300 a year are needed of the part that joins a scissor link's upper end to a roller in the slot of a crawler's camera beam. From the link's outer face, the link is 5 mm thick, with an 8 mm bore 2.5 mm deep and then a 4.5 mm hole right through, open to an M4 screw from inside. The roller has an 8.03 mm bore and fills the space from that face to the beam's outer face, 8 mm away. The beam's wall, in whose slot it runs, is the outer 5 mm of that. The part must keep the roller on and let it turn. Each side carries about 120 N when the crawler is dropped with the head raised. At one end of the travel a bracket comes within 9 mm of the axis, outside the beam. Sewage reaches it all.

With access from both sides, the pin can be a headed sleeve drawn into the link by a screw from within. It is turned from stainless 316 and tapped M4 right through.

The shank is 7.96 mm across and 10.7 long: 2.5 mm in the link's bore, 8 mm for the roller and 0.2 mm free, so the tightened screw never clamps the roller. The seat takes the side load, and the screw holds the shank down in it. At 120 N, 5.5 mm out from the link, the sleeve carries 0.66 N m. Its section modulus with a 4 mm bore is 46 mm³, so that is 14 MPa.

The head is 13 mm across, wide enough to keep the roller on and 2.5 mm clear of the bracket, and 2 mm high. A 4 mm hexagon socket in it holds the pin still while the screw is tightened.

The model, in FreeCAD:

```python
"""Slide pin, from the underside of its head, with z outward. The link's outer face is at z = -8.2."""

import math

import FreeCAD as App
import Part
from FreeCAD import Vector

LEAD_IN = 0.4
PLAY = 0.1  # half the roller's end float
LINK_T = 5
OUTER_Y = 31
PIN_D = 8
PIN_PLAY = 0.04
PIN_HEAD = (13, 2)
PIN_SEAT = 2.5
BEAM_HALF = 44


def hexagon(flats, z):
    r = flats / 2 / math.cos(math.pi / 6)
    points = [Vector(r * math.cos(i * math.pi / 3), r * math.sin(i * math.pi / 3), z) for i in range(6)]
    return Part.Face(Part.makePolygon(points + points[:1]))


def turned(profile):
    """Revolves (radius, z) points about z."""
    points = [Vector(r, 0, z) for r, z in profile]
    face = Part.Face(Part.makePolygon(points + points[:1]))
    return face.revolve(Vector(0, 0, 0), Vector(0, 0, 1), 360)


PIN_R = (PIN_D - PIN_PLAY) / 2
SLIDE_PIN_L = BEAM_HALF - OUTER_Y - LINK_T + PIN_SEAT + 2 * PLAY
PIN_KEY, PIN_KEY_DEPTH = 4, 3


def pin_crown(r, head):
    return [(r, 0), (head / 2, 0), (head / 2, PIN_HEAD[1] - 0.6), (head / 2 - 0.6, PIN_HEAD[1])]


def sleeve_pin_profile(shank):
    """Tapped M4 right through."""
    return [(2, -shank), (PIN_R - LEAD_IN, -shank), (PIN_R, LEAD_IN - shank), *pin_crown(PIN_R, PIN_HEAD[0]), (2, PIN_HEAD[1])]


SLIDE_PIN_PROFILE = sleeve_pin_profile(SLIDE_PIN_L)

pin = turned(SLIDE_PIN_PROFILE)
key = hexagon(PIN_KEY, PIN_HEAD[1] - PIN_KEY_DEPTH).extrude(Vector(0, 0, PIN_KEY_DEPTH))
pin = pin.cut(key).removeSplitter()

result = pin
Part.show(result)
```
